- Job: the face of a 600 V motor soft starter, read, operated and wiped clean. A 12 mm test finger must reach nothing live.
- Datum: case centre on the cabinet plate; x across, y up, z forward, mm.
- Case deck: z 142.5, 88.7 wide. Wells 6.6 x 2.8 at (±38.5, ±83.8) have catch edges in their outer walls at z 133.5; a screwdriver reaches these from the sides.
- Display board: face z 174, 2.2 mm screws at (±35.5, 49) and (±20, −24).
- Film 68.4 x 88.6 x 0.5, centred at y 11, over display, lamps and keys; face z 181.5.
- Terminals at y 71.2: two and five ways at 6.35 pitch about x −35.7 and −13, seven at 5.08 about 22.8. Screws face forward; wires enter from above at z 162.5.
- Bus adapter plugs in at (39.5, −45.8), marker tag at (29, −64).
- 20,000 a year.

The cover comes off for service, so it snaps on. Four hooks about 1 mm thick reach 9.2 mm to their catch and bend about 0.6 mm: 1.5 x 1 x 0.6 / 9.2² = 1.1% strain, which PA6-GF30 V0 bears. The catch faces are square, so a pull does not open them. The barbs' sides are bevelled, and a blade from the side wedges them free.

Injection moulding forms hooks, screw bosses and openings with the 2 mm shell. The film lies in a recess 0.5 mm deep, flush with the face, so its edges do not catch a cloth.

Tool holes are 5 mm wide, but 4 mm over the seven-way terminal, where 5 mm holes at 5.08 pitch would leave webs of only 0.08 mm. The wire entries are 5.2 and 4.2 mm wide. All of them stop the test finger.

The two-way terminal reaches x −42.05, where the drafted wall would all but touch it. The wall is thinned to 1.2 mm there.

The model, in CadQuery:

```python
"""Front cover."""

import math
import cadquery as cq

WIDTH = 90
DEPTH = 185.5
DRAFT = 0.5
PLAY = 0.2
DECK_Z = 142.5
FACE_Z = 181.5
CATCH_Z = 133.5
POST_X = 37.5
DISPLAY_TOP_Z = 174
DISPLAY_SCREWS = ((-35.5, 49), (35.5, 49), (-20, -24), (20, -24))
COVER_W, COVER_L, COVER_WALL, RIM_L, RIM_T = 88.7, 164.5, 2, 170.6, 2
TOP_DROP, BOTTOM_DROP = 1.2, 2.2
GROOVES_Y, GROOVE_W, GROOVE_DEPTH = (56.3, -34.3, -57.3), 1.2, 0.6
HOOK_X, HOOK_W, HOOK_SPAN, HOOK_BARB, HOOK_NOSE, HOOK_PLAY = 38.5, 5.5, 170.4, 0.7, 2.3, 0.15
COVER_HOOK = (1, 90)
WELL_Z = 130.7
CONTROL_Y = 71.2
CONTROL_BLOCKS = ((-35.7, 2, 6.35, 5), (-13, 5, 6.35, 5), (22.8, 7, 5.08, 4))  # middle, ways, pitch, tool hole
ENTRY_ROWS = ((162.5, 9), (170, 3), (174.7, 3.4))
SUPPLY_RELIEF = (DECK_Z, 178.5, (1.6, 14.5), [(COVER_WALL - COVER_W / 2, CONTROL_Y)])  # beside the two-way terminal
VENT_X, VENT_Z = 21.5, 152.5
GRIP_X, GRIP_PITCH, GRIP_COUNT = 38.7, 1.5, (5, 59)
TAG, TAG_AT, TAG_Z = (20, 7, 1.2), (29, -64), 180.2
TAG_PORT, NAIL_NOTCH = (5.4, 5), (3, 4)
LABEL, LABEL_Y = (67, 21), -45.8
FILM, FILM_Y, FILM_T, OVERLAY_T = (68.4, 88.6), 11, 0.35, 0.15
FILM_Z = FACE_Z - OVERLAY_T - FILM_T
WINDOW, WINDOW_Y = (60.5, 30), 25.5
LAMPS = [(x, 46) for x in (-29, -13.8, 0, 21)]
KEY = 18
KEY_X = 22
KEY_Y = -8.5
ARROW_W = 22.6
ARROW_SIDE = 10.5
ARROW_CROWN = 13.3
CEILING_Z = FACE_Z - COVER_WALL
PORT_AT, PORT, PORT_DEPTH = (39.5, LABEL_Y), (4.6, 17.8), 9
CENTRE = ((0, 0),)
END = "XZ"  # sketches on the upper and lower ends: X across, Y forward; offsets count downward


def corners(x, y):
    return [(i * x, j * y) for i in (-1, 1) for j in (-1, 1)]


def pair(x, y):
    return [(-x, y), (x, y)]


def ways(middle, count, pitch):
    return [middle + (k - (count - 1) / 2) * pitch for k in range(count)]


def copies(feature, spots, level=0, plane="XY"):
    """The feature repeated at each spot on a level of the plane."""
    shape = feature.val()
    return (
        cq.Workplane(plane)
        .workplane(offset=level)
        .pushPoints(spots)
        .eachpoint(lambda loc: shape.moved(loc), True)
    )


def pad(start, end, size, spots=CENTRE, taper=DRAFT, plane="XY"):
    """Sketches a rectangle or a diameter at each spot on level start, and extrudes it to level end, narrowing by taper."""
    sketch = cq.Workplane("XY")
    sketch = sketch.rect(*size) if isinstance(size, tuple) else sketch.circle(size / 2)
    feature = sketch.extrude(abs(end - start), taper=taper)
    if end < start:
        feature = feature.rotate((0, 0, 0), (1, 0, 0), 180)
    return copies(feature, spots, start, plane)


def hooks(spots_x, width, opening, root_z, edge_z, thickness, angle):
    """Snap hooks that hang from root_z at both ends of an opening; their barbs spring out just behind its edge.

    A square catch face locks; a sloped one lets go when it is pulled.
    """
    back_y, catch_z = opening / 2 - HOOK_PLAY, edge_z - PLAY
    crest_y, crest_z, tip_z = back_y + HOOK_BARB, catch_z - HOOK_BARB / math.tan(math.radians(angle)), catch_z - HOOK_NOSE
    hook = (
        cq.Workplane("YZ")
        .polyline([(back_y, root_z), (back_y - thickness - 0.1, root_z), (back_y - thickness + 0.1, tip_z),
                   (back_y, tip_z), (crest_y, crest_z - 0.4), (crest_y, crest_z), (back_y, catch_z)])
        .close()
        .extrude(width / 2, both=True)
        .mirror("XZ", union=True)
    )
    return copies(hook, [(x, 0) for x in spots_x])


def cover_form(inset):
    """The cover's drafted block, its face falling away at both ends; with inset, the room inside."""
    end_y, face = COVER_L / 2, FACE_Z - inset
    return (
        cq.Workplane("YZ")
        .polyline([(-end_y, DECK_Z), (end_y, DECK_Z), (end_y, face - TOP_DROP), (GROOVES_Y[0], face),
                   (GROOVES_Y[2], face), (-end_y, face - BOTTOM_DROP)])
        .close()
        .extrude(WIDTH, both=True)
        .intersect(pad(DECK_Z, DEPTH, (COVER_W - 2 * inset, COVER_L - 2 * inset)))
        .edges()
        .filter(lambda e: e.Center().z > DISPLAY_TOP_Z and abs(e.Center().x) > POST_X)
        .fillet(0.8)
    )


def square_key(grow=0):
    side = KEY + 2 * grow
    return (
        cq.Workplane("XY")
        .box(side, side, COVER_WALL, centered=(True, True, False))
        .edges("|Z")
        .fillet(1.5 + grow)
    )


def arrow_keys(grow=0):
    """The barrel that the up and down keys fill together."""
    x, y, crown = ARROW_W / 2 + grow, ARROW_SIDE + 0.6 * grow, ARROW_CROWN + grow
    return (
        cq.Workplane("XY")
        .moveTo(x, -y)
        .lineTo(x, y)
        .threePointArc((0, crown), (-x, y))
        .lineTo(-x, -y)
        .threePointArc((0, -crown), (x, -y))
        .close()
        .extrude(COVER_WALL)
    )


through_top = -COVER_L / 2, -COVER_L / 2 + 2 * COVER_WALL
cover = (
    cover_form(0)
    .union(pad(DECK_Z, DECK_Z + RIM_T, (COVER_W, RIM_L)))
    .cut(cover_form(COVER_WALL))
    .cut(pad(*SUPPLY_RELIEF))
)

# Hooks; a blade in the release window meets the bevelled side of the barb and wedges it out
cover = cover.union(hooks((-HOOK_X, HOOK_X), HOOK_W, HOOK_SPAN, DECK_Z, CATCH_Z, *COVER_HOOK))
bevel = (
    cq.Workplane("XY")
    .polyline([(1.4, 0), (0, 0.8), (-1.4, 0), (0, -0.8)])
    .close()
    .extrude(CATCH_Z - WELL_Z)
)
cover = cover.cut(copies(bevel, corners(HOOK_X + HOOK_W / 2, HOOK_SPAN / 2 + HOOK_BARB), WELL_Z))

# Three grooves over the face and down the sides
cover = (
    cover
    .cut(pad(FACE_Z, FACE_Z - GROOVE_DEPTH, (WIDTH, GROOVE_W), [(0, y) for y in GROOVES_Y]))
    .cut(pad(FACE_Z, DECK_Z, (2, GROOVE_W), [spot for y in GROOVES_Y for spot in pair(COVER_W / 2, y)]))
)

# Control terminals: tool holes in the face, wire entries and vents above
for middle, count, pitch, hole in CONTROL_BLOCKS:
    row = ways(middle, count, pitch)
    cover = cover.cut(pad(FACE_Z, CEILING_Z - 2, hole, [(x, CONTROL_Y) for x in row]))
    for z, height in ENTRY_ROWS:
        cover = cover.cut(pad(*through_top, (hole + PLAY, height), [(x, z) for x in row], plane=END))
cover = cover.cut(pad(*through_top, 1.6, pair(VENT_X, VENT_Z), plane=END))

# Seats of keypad film, rating label and tag; openings for display, lamps and keys
notch = [(TAG_AT[0] + TAG[0] / 2, TAG_AT[1])]  # lets a nail under the tag
cover = (
    cover
    .cut(pad(FACE_Z, FILM_Z, (FILM[0] + 2 * PLAY, GROOVES_Y[0] - GROOVES_Y[1]), [(0, FILM_Y)]))
    .cut(pad(FACE_Z, FACE_Z - 0.2, (LABEL[0], GROOVES_Y[1] - GROOVES_Y[2]), [(0, LABEL_Y)]))
    .cut(pad(FACE_Z, TAG_Z, (TAG[0] + 2 * PLAY, TAG[1] + 2 * PLAY), [TAG_AT]))
    .union(pad(CEILING_Z, CEILING_Z - 1.2, (NAIL_NOTCH[0] + 4, NAIL_NOTCH[1] + 2), notch))
    .cut(pad(FACE_Z, TAG_Z - 0.6, NAIL_NOTCH, notch))
    .cut(pad(FACE_Z, CEILING_Z, (WINDOW[0] + 1.5, WINDOW[1] + 1.5), [(0, WINDOW_Y)]))
    .cut(pad(FACE_Z, CEILING_Z, 3.6, LAMPS))
    .cut(copies(square_key(PLAY), pair(KEY_X, KEY_Y), CEILING_Z))
    .cut(copies(arrow_keys(PLAY), [(0, KEY_Y)], CEILING_Z))
)

# Ports for the hooks of adapter and tag, and the display board's bosses
for size, spot in ((PORT, PORT_AT), (TAG_PORT, TAG_AT)):
    cover = (
        cover
        .union(pad(CEILING_Z, FACE_Z - PORT_DEPTH, (size[0] + 3, size[1] + 3), [spot]))
        .cut(pad(FACE_Z, FACE_Z - PORT_DEPTH, size, [spot]))
    )
cover = (
    cover
    .union(pad(CEILING_Z, DISPLAY_TOP_Z, 5, DISPLAY_SCREWS))
    .cut(pad(DISPLAY_TOP_Z, CEILING_Z, 1.8, DISPLAY_SCREWS))
)

# Dimpled grips beside the keypad
dimples = [(x, y) for side in (-GRIP_X, GRIP_X) for x in ways(side, GRIP_COUNT[0], GRIP_PITCH)
           for y in ways(FILM_Y, GRIP_COUNT[1], GRIP_PITCH)]
cover = cover.cut(pad(FACE_Z, FACE_Z - 0.3, (1, 1), dimples, taper=20))

result = cover
```
